- Two of these side plates carry a drill feed's pivot in front of a rotary actuator.
- Datum: the actuator ring's front face and axis; sizes are forward and up.
- Rear edge: welded to the ring, which has room for 135 mm above and below the axis.
- Pivot: an 80 mm pin at 540 forward, 265 up. The pair is bored in one line.
- A cross plate 30 mm thick is welded between the pair from 335 to 365 forward, from 120 below to 160 above the axis.
- A cylinder's pin lies between the pair at 430 forward, 55 up. It and its 67 mm cap must go in and out sideways.
- The gap between the pair is 291 mm; outside, 185.5 mm from the axis is free.
- Load: 130 kN at each pivot bore, reversing.
- 240 a year, for wet and gritty work.

At 240 a year, a flat plate cut to outline and welded in pairs beats a casting, and left and right can be the same piece. I use 40 mm S355, all the thickness the outside limit allows. The pin then bears with 130,000 / (80 × 40) = 41 N/mm².

The rear edge takes the full 270 mm the ring offers. From there the outline runs up to a 105 mm radius round the pivot, leaving 65 mm of steel beyond the bore. The lower edge stays level to 405 mm forward, past the cross plate, and then rises toward the pivot.

An 85 mm hole in line with the cylinder's pin lets the pin and its 67 mm cap through, so the cylinder comes out without cutting the bracket.

The 80 mm bore is finished after welding, through both cheeks together, because weld shrinkage would spoil bores made earlier. Two 7 mm holes beside it hold the plate down for machining.

The part in CadQuery (millimetres):

```python
"""Bracket cheek. Y is forward, with the ring's front face at Y = 430; Z is up from the actuator's axis; X = 0 is the middle of the plate."""

from math import acos, atan2, cos, degrees, hypot, radians, sin
import cadquery as cq

PLATE = 30
CHEEK = 40
CLAMP_D = 7  # holes by which wide plates are screwed down to be bored
PIVOT_D = 80
ROLLOVER_Y = 240
ROLLOVER_FLANGE = 160
PIVOT_Y, PIVOT_Z = 970, 265
BRACKET_FRONT_Y = 795
PIVOT_EYE = (860, 55)
BRACKET_HALF = 135


def polar(r, angle, centre=(0, 0)):
    return centre[0] + r * cos(radians(angle)), centre[1] + r * sin(radians(angle))


def lug_outline(centre, r, *corners):
    """An outline that runs anticlockwise through the corners and closes over a round end."""
    def touch(p, turn):
        du, dv = p[0] - centre[0], p[1] - centre[1]
        return degrees(atan2(dv, du) + turn * acos(r / hypot(du, dv)))

    start = touch(corners[-1], 1)
    span = (touch(corners[0], -1) - start) % 360
    arc = [polar(r, start + span * k / 2, centre) for k in range(3)]
    outline = cq.Workplane("YZ").moveTo(*arc[0]).threePointArc(arc[1], arc[2])
    for corner in corners:
        outline = outline.lineTo(*corner)
    return outline.close()


def clamped_bore(sketch, d, toward, centre=(0, 0)):
    """A machined bore, and two clamp holes beside it at the angle toward which the plate has room."""
    clamps = [polar(d / 2 + 36, toward + turn, centre) for turn in (-40, 40)]
    return sketch.pushPoints([centre]).circle(d / 2).pushPoints(clamps).circle(CLAMP_D / 2)


end_r, half_base, back, pin_access = 105, BRACKET_HALF, ROLLOVER_Y + ROLLOVER_FLANGE + PLATE, 85

outline = lug_outline(
    (PIVOT_Y, PIVOT_Z), end_r,
    (back, half_base), (back, -half_base), (BRACKET_FRONT_Y + 40, -half_base), (PIVOT_Y, -10),
)
result = (
    clamped_bore(outline, PIVOT_D, 230, (PIVOT_Y, PIVOT_Z))
    .pushPoints([PIVOT_EYE])
    .circle(pin_access / 2)
    .extrude(CHEEK / 2, both=True)
)
```
